Keep a slider from running off the end of its arm. The arm is square steel tube, 28.575 mm across with 4.76 mm walls, and its end face is the datum. The slider is a square tube around it, 38.1 mm outside and 28.8 mm inside. It must be able to come right up to the arm's end and meet a flat, clean face there.

A hinged link swings up beneath the arm and passes very close, so nothing may stand below the arm's underside. The operator may pull against the stop with 500 N. It is never taken off: the slider goes on from the arm's other end. Make 20 a year, for indoor use.

To catch the slider, something must stand out around the arm's end, but a weld on the outside would hold the slider off. The answer is a flat ring, welded from inside its own opening.

It is laser-cut from 7.94 mm S355, 38.1 mm wide, and stands 4.76 mm out from the arm at the top and both sides, the full depth of the slider's wall. The lower side is trimmed flush with the arm, so the ring is 33.3 mm tall and leaves the link's path free.

The opening is 24 mm wide. On three sides it exposes about 2.5 mm of the tube's end, a ledge for the weld. The lower side covers the tube's inner edge and has no weld. Some 60 mm of small fillet carries 500 N at about 5 MPa.

CAD program (CadQuery, mm):

```python
"""Stop ring."""

import cadquery as cq

T_5_16 = 7.94
ARM_W = 28.575
SLEEVE_W = 38.1
TUBE_WALL, TUBE_R = 4.76, 5.5  # of both square tubes
STOP_RING_L, STOP_RING_OPENING = T_5_16, 24  # welded to the arm's end from inside its opening, so that the slider meets a clean face
STOP_RING_TRIM = (SLEEVE_W - ARM_W) / 2  # its lower side is flush with the arm and has no weld, so that the raised link passes under it

opening = (
    cq.Workplane("XY")
    .rect(STOP_RING_OPENING, STOP_RING_OPENING - STOP_RING_TRIM)
    .extrude(STOP_RING_L)
    .edges("|Z")
    .fillet(TUBE_R - TUBE_WALL / 2)
)

stop = (
    cq.Workplane("XY")
    .rect(SLEEVE_W, SLEEVE_W - STOP_RING_TRIM)
    .extrude(STOP_RING_L)
    .edges("|Z")
    .fillet(TUBE_R)
    .cut(opening)
    .translate((0, STOP_RING_TRIM / 2, 0))
)

result = stop
```
